After each hit, the front bumper of a cleaning robot has to be pushed forward again, and this part does it. It sits on a flat upright seat 38 mm wide, reaching 4.2 mm below and 7 mm above the datum at its centre, with pilot holes for 2.6 mm screws 12 mm to each side. The bumper's inner face is an arc of 174 mm radius centred 161.2 mm behind the seat; it moves back 3 mm, or skews when hit on one flank, and a window flange begins 5 mm above the datum. The bumper weighs about 0.12 kg and slides on plastic, so friction is near 0.4 N; a full push should cost less than 6 N. The robot bumps furniture all day on damp floors. 200,000 are needed a year.

Both flanks need their own push, so one leaf with two wings suits better than a central coil. I stamp it from 0.3 mm spring-hard 301 stainless, which stands the damp.

The middle lies flat on the seat and takes both screws. At 18 mm from the centre each wing bends forward by 12.3° round a 2 mm radius and runs 28 mm, which brings its tip to the bumper's face about 47 mm out. At 8 mm high, the leaf stays 1 mm under the window's flange.

Each wing is a cantilever of about 28.5 mm: 3 × 190,000 × 0.018 / 28.5³ gives 0.44 N/mm. The 3 mm stroke adds 1.3 N per wing and about 320 MPa, well within spring-hard strip. The tool bends the wings further than they sit, for preload; that angle is to be set by test, and the model still shows the wings as they sit, without the extra bend.

A bare sheared edge at the tip would meet the bumper's plastic at about 28° and scrape it point first at every hit. So the last 2 mm of each wing, beyond its straight run, turn back toward the seat by 60° round a 2 mm radius: a smooth curve slides on the bumper, and the sheared edge stays 0.3 mm clear of it.

The model, in CadQuery:

```python
"""Bumper spring."""

import math
import cadquery as cq

CLEAR = 2.9
LEAF_T = 0.3
LEAF_H = 8
LEAF_KNEE = 18
LEAF_WING = 28
LEAF_ANGLE = 12.3
LEAF_SCREW_Y = 12
LEAF_BEND_R = 2
LEAF_CURL = 60  # the tip's turn back toward the seat


def polar(r, angle, about=(0, 0)):
    return about[0] + r * math.cos(math.radians(angle)), about[1] + r * math.sin(math.radians(angle))


knee = (LEAF_T + LEAF_BEND_R, LEAF_KNEE)
bend = [[polar(r, 180 - LEAF_ANGLE * k, knee) for k in (0, 0.5, 1)] for r in (LEAF_BEND_R, LEAF_BEND_R + LEAF_T)]
tips = [polar(LEAF_WING, 90 - LEAF_ANGLE, arc[2]) for arc in bend]
middle = polar(LEAF_BEND_R, 180 - LEAF_ANGLE, tips[1])
curl = [[polar(r, LEAF_CURL * k - LEAF_ANGLE, middle) for k in (0, 0.5, 1)] for r in (LEAF_BEND_R + LEAF_T, LEAF_BEND_R)]  # slides on the bumper

leaf = (
    cq.Workplane("XY")
    .moveTo(0, 0)
    .lineTo(*bend[1][0])
    .threePointArc(bend[1][1], bend[1][2])
    .lineTo(*curl[1][0])
    .threePointArc(curl[1][1], curl[1][2])
    .lineTo(*curl[0][2])
    .threePointArc(curl[0][1], curl[0][0])
    .lineTo(*bend[0][2])
    .threePointArc(bend[0][1], bend[0][0])
    .lineTo(LEAF_T, 0)
    .close()
    .extrude(LEAF_H / 2, both=True)
    .mirror("XZ", union=True)
)
screws = (
    cq.Workplane("YZ")
    .pushPoints([(LEAF_SCREW_Y, 0), (-LEAF_SCREW_Y, 0)])
    .circle(CLEAR / 2)
    .extrude(1, both=True)
)

result = leaf.cut(screws)
```
